- Carries one hinge pin of a heavy equipment door on a lift chassis. Each door has two such points, 160 mm apart in height.
- Datum: the upright pin axis. The pin is 15.9 mm in diameter.
- The part is fixed to a cross wall whose face lies 35 mm forward of the axis. The wall ends 4 mm outboard of it.
- A 6 mm side skirt lies 4 to 10 mm outboard of the axis and ends 25 mm forward of it. Keep clear of it.
- The door's ear rests on the upper face and turns 95 degrees. Pin length left for this part: 10.6 mm.
- Worst load, with batteries aboard: 165 kg, centred 0.47 m from the axis.
- Rain and road dirt in transport. 4,000 a year.

The door hangs from two points 160 mm apart, so its moment of 165 x 9.81 x 0.47 = 760 Nm becomes a horizontal pair of about 4.8 kN. The 1.6 kN weight may rest on one lug alone.

A flat piece of 10 mm S355, laser-cut and welded to the wall, fits the length left on the pin. Its root is 60 mm wide and narrows towards the eye. With the door open, 4.8 kN x 35 mm bends it in its plane to 28 MPa. The weight bends it across its thickness: 1,600 x 35 / (60 x 10² / 6) = 56 MPa. Both are low for this steel.

The root lies wholly inboard of the axis. Outboard, the edge steps back to 22 mm forward of the axis, so it passes the end of the skirt with 3 mm to spare. The 16 mm hole has 12 mm of steel outboard and to the rear, with rounded corners where people brush past.

The part in OpenSCAD (millimetres):

```openscad
// Door lug.

$fn = 96;

PLATE = 10;
BAY_X = -445;
EYE = 16;
DOOR_HINGE = [-405, 655];

BAY_FACE = BAY_X + PLATE / 2 - DOOR_HINGE[0];

eps = 0.01;

// The corners, counterclockwise: x, y and radius.
corners = [
    [BAY_FACE, -60, 0],
    [20, -20, 12],
    [20, 20, 18],
    [-22, 20, 10],
    [-22, 0, 0],
    [BAY_FACE, 0, 0]
];

function xy(c) = [c[0], c[1]];
function unit(v) = v / norm(v);

// Arc of radius r that rounds the convex corner p between its neighbours a and b.
function corner_arc(a, p, b, r) =
    let (
        u = unit(a - p),
        v = unit(b - p),
        half = acos(u * v) / 2,
        centre = p + unit(u + v) * r / sin(half),
        from = p + u * r / tan(half) - centre,
        start = atan2(from[1], from[0]),
        sweep = 180 - 2 * half,
        steps = ceil($fn * sweep / 360)
    )
    [for (i = [0 : steps])
        let (angle = start + sweep * i / steps)
        centre + r * [cos(angle), sin(angle)]];

function rounded(pts) =
    let (n = len(pts))
    [for (i = [0 : n - 1])
        let (p = xy(pts[i]), r = pts[i][2])
        each r > 0
            ? corner_arc(xy(pts[(i + n - 1) % n]), p, xy(pts[(i + 1) % n]), r)
            : [p]];

module door_lug() {
    difference() {
        linear_extrude(height = PLATE, center = true)
            polygon(rounded(corners));
        cylinder(h = PLATE + 2 * eps, d = EYE, center = true);
    }
}

door_lug();
```
